Round the hot can of a vacuum furnace goes a reflecting sleeve, the first of two, which must cover a heater that runs from 13 to 143 mm above the base plate's top face. It rests on three wire hoops 43.6 mm outside, at 4, 71 and 138 mm, and three more of 44.1 mm bore sit round it at the same heights to carry the next sleeve. Screw heads reach out to 44.8 mm diameter just below the base plate's top face, studs and a removable band from 141 mm up reach 43.6 mm, the can inside may run at 1,300 °C, and 40 sleeves a year are needed.

The sleeve carries almost nothing, so it can be thin; thin foil also conducts little heat towards its ends. I use 0.15 mm tantalum, which stands the temperature without contaminating the vacuum. It is laser-cut flat, rolled and welded along its seam.

The hoops fix the diameters. A 43.8 mm bore leaves 0.2 mm of play over the inner hoops and the studs, and the outside comes to 44.1 mm, which takes the outer hoops.

The length is 144.6 mm. It starts 1 mm above the base plate's top face, clear of the screw heads, and covers both ends of the heater.

Hot, it grows by about 144.6 × 7e-6 × 1,300 = 1.3 mm. So, of the inner hoops, it is spot welded only to the rear one and slides over the other two. The plain bore, without beads or slots, allows that.

The part in build123d (millimetres):

```python
"""Inner shield. z = 0 is its rear end, 1 mm above the base plate's top face."""

from build123d import *

MOUTH_Z = 326
LIP_Z = MOUTH_Z - 2
CRUCIBLE_WALL = 1
SEAT_Z = LIP_Z - CRUCIBLE_WALL
CAN_FOIL, SHIELD_FOIL, CAN_BORE, WELD_PLAY = 0.2, 0.15, 41.2, 0.2
CAN_D = CAN_BORE + 2 * CAN_FOIL
SEAT_T = 0.5
STACK_PLAY = 1.5
END_SPACER = 6
SHORT_SPACER = 3
RINGS = 5
RING_PITCH = 31
RING_T = 1
BASE_SHIELDS = 3
HOOP_WIRE = 1
SHIELD_SHORT = 3
CAN_TOP = SEAT_Z - SEAT_T
TOP_RING_Z = CAN_TOP - STACK_PLAY - END_SPACER - RING_T
RING_ZS = [TOP_RING_Z - i * RING_PITCH for i in range(RINGS)]
BASE_SHIELD_ZS = [RING_ZS[-1] - END_SPACER - CAN_FOIL - i * (SHORT_SPACER + CAN_FOIL) for i in range(BASE_SHIELDS)]
BASE_TOP = BASE_SHIELD_ZS[-1] - SHORT_SPACER
SHIELD_Z = BASE_TOP + 1
SHIELD_L = SEAT_Z - SHIELD_SHORT - SHIELD_Z
HOOP_BORES = [CAN_D + i * (2 * HOOP_WIRE + WELD_PLAY + 2 * SHIELD_FOIL) for i in (0, 1)]
SHIELD_BORES = [d + 2 * HOOP_WIRE + WELD_PLAY for d in HOOP_BORES]
bore = SHIELD_BORES[0]
outside = bore + 2 * SHIELD_FOIL
bore = bore
length = SHIELD_L

with BuildPart() as tube:
    with BuildSketch():
        Circle(outside / 2)
        Circle(bore / 2, mode=Mode.SUBTRACT)
    extrude(amount=length)

result = tube.part
```
